Four jaws fold out of a bolt's shank and hook under a welding table; 8,000 jaws are needed a year. Measure from the bolt's axis and from the ledge on which the jaw stands.

- Pocket: flat floor 4.5 mm from the axis and 5.9 wide, walls flaring at 45°, 6 high, corners of 1.3
- Folded, the jaw must pass a 16.0 mm hole
- It tips out when a 3 mm ball, centred 3.4 above the ledge, moves from 3.9 to 4.45 mm off axis
- An O-ring, 11.5 x 1.5 mm, round all four jaws folds them, and must also pass the hole
- Out, it bears on the hole's mouth: 16 mm, rounded to 2 mm or bevelled 2 mm x 45°, with the table's underside 4.1 or 3.3 above the ledge
- Load there: 1,410 N, inward and down at 45°; the ball must carry none of it
- Aluminium tables must not be dented
- Spatter, and 25,000 settings

This is a small piece with many sloping faces, so at 8,000 a year I mould it from S7 metal powder instead of milling it, then harden it right through. Groove and notch open along the radius, so the mould needs no slides.

The jaw rocks on the top of a heel 1.3 mm high and works at a tilt of 16°. Foot and heel are cut at that angle, so both lie flat on ledge and floor under load. The load's line crosses the floor 0.7 mm below the rocking edge and presses the jaw into this seat. The upper face is then a 45° cone about the bolt's axis, which meets the mouth along an arc and not at a point.

Even so, the jaw would dent bare aluminium. The arc is about 8 mm long, and 1,410 N on it presses a rounded mouth at nearly 1,300 MPa, where an alloy with a yield point of 250 MPa bears some 420; on a bevel the face, 0.65 mm wide, averages 270 MPa, which leaves nothing to spare. So I ask the table's designer to line the holes of aluminium tables with steel bushes hardened to 58 HRC, with the same bore and mouth, a body of 20 mm and a flange of 26 mm, 3 mm thick, let in flush from below. The jaw presses their rounded mouth at 1,800 MPa, where such steel bears some 3,000, and the flange passes the four jaws' pull of 4,000 N to the aluminium at 18 MPa. The bolt must not be used in aluminium holes without bushes.

The ring's groove lies above the rocking edge, so the ring folds the jaw. Its floor at 12.9 mm diameter keeps the ring within 15.9 mm. A notch of 1.8 mm radius takes the ball and clears it by 0.06 mm once seated; 1 mm of wall remains between notch and groove.

The model, in CadQuery:

```python
"""Jaw, folded; its heights are from the ledge, but LEDGE_Z and BALL_Z are from the tip of the bolt's nose, 5 mm lower."""

import cadquery as cq

LEDGE_Z = 5
LAND_W = 2.2
SEAT_X = 4.5  # flat floor of the pockets
BORE_D = 6
BALL_D = 3
BALL_Z = 8.4
JAW_D, JAW_H, JAW_R, TOE_R, JAW_GAP = 15.8, 5.85, 1.3, 0.9, 0.45
LIP_Z, LIP_R, TILT = 5.45, 0.3, 16  # the bevel ends in a flat top, to fold under the pocket's ceiling
GROOVE_Z, GROOVE_W, GROOVE_BLEND = 2.75, 1.6, 0.2
GROOVE_D = 12.9  # folded, the ring lies within the shank
JAW_BACK, NOTCH_R = SEAT_X + 0.02, 1.8
HEEL_H = 1.3  # it rocks on the top of its heel: the load passes below and seats it, the ring above and folds it
BALL_PLAY = 0.06  # seated, the jaw is clear of its ball
STEM_D = BORE_D - 0.1
JAW_OUT = cq.Location((SEAT_X, 0, LEDGE_Z + HEEL_H), (0, 1, 0), TILT) * cq.Location((-SEAT_X, 0, -HEEL_H))
LEDGE_ON_JAW = cq.Plane(JAW_OUT.inverse * cq.Location((SEAT_X, 0, LEDGE_Z)))
LIP = cq.Vector((JAW_OUT * cq.Location((JAW_D / 2, 0, LIP_Z))).toTuple()[0])
FACE_APEX = LIP.x + LIP.z
BALL_X = (STEM_D + BALL_D) / 2
BALL_ON_JAW = cq.Vector((JAW_OUT.inverse * cq.Location((BALL_X, 0, BALL_Z))).toTuple()[0])


def jaw_ring():
    """The grooved half disc of which a jaw is a sector."""
    rim, low, high = JAW_D / 2, GROOVE_Z - GROOVE_W / 2, GROOVE_Z + GROOVE_W / 2
    ring = (
        cq.Workplane("YZ")
        .moveTo(0, -HEEL_H)
        .lineTo(rim, -HEEL_H)
        .lineTo(rim, low - GROOVE_BLEND)
        .tangentArcPoint((rim - GROOVE_BLEND, low), relative=False)
        .lineTo(GROOVE_D / 2 + GROOVE_W / 2, low)
        .threePointArc((GROOVE_D / 2, GROOVE_Z), (GROOVE_D / 2 + GROOVE_W / 2, high))
        .lineTo(rim - GROOVE_BLEND, high)
        .tangentArcPoint((rim, high + GROOVE_BLEND), relative=False)
        .lineTo(rim, JAW_H)
        .lineTo(0, JAW_H)
        .close()
        .revolve(180, (0, 0, 0), (0, -1, 0))
    )
    # tilted out, the face is a cone of 45 degrees about the bolt's axis, and bears over its width
    cone = cq.Solid.makeCone(FACE_APEX, 0, FACE_APEX).moved(
        JAW_OUT.inverse * cq.Location((0, 0, 0), (0, 0, 1), 180)
    )
    ring = ring.intersect(cq.Workplane(obj=cone))
    lip = cq.Vertex.makeVertex(JAW_D / 2, 0, LIP_Z)
    return ring.edges().sort(lambda e: e.distance(lip))[0].fillet(LIP_R)


ring, inset = jaw_ring(), LAND_W / 2 + JAW_GAP
jaw = (
    cq.Workplane("XY")
    .box(JAW_D / 2, JAW_D / 2, 2 * JAW_H, centered=False)
    .translate((inset, inset, -JAW_H))
    .rotate((0, 0, 0), (0, 0, 1), -45)
    .faces(">Z")
    .edges()
    .fillet(JAW_R)
)
# tilted out, the foot lies flat on the ledge
jaw = jaw.intersect(cq.Workplane(LEDGE_ON_JAW).rect(4 * JAW_D, 4 * JAW_D).extrude(JAW_D))
jaw = jaw.faces("<Z").edges().fillet(TOE_R)
jaw = jaw.intersect(ring)
jaw = jaw.intersect(cq.Workplane("YZ", origin=(JAW_BACK, 0, 0)).rect(2 * JAW_D, 2 * JAW_D).extrude(JAW_D))
# and the heel lies flat against the seat
jaw = jaw.cut(cq.Workplane(LEDGE_ON_JAW).pushPoints([(-JAW_D / 2, 0)]).box(JAW_D, JAW_D, JAW_H))
notch = BALL_ON_JAW - cq.Vector(NOTCH_R - BALL_D / 2 - BALL_PLAY, 0, 0)
jaw = jaw.cut(cq.Workplane(cq.Plane(notch, (-1, 0, 0), (0, 0, 1))).sphere(NOTCH_R))

result = jaw
```
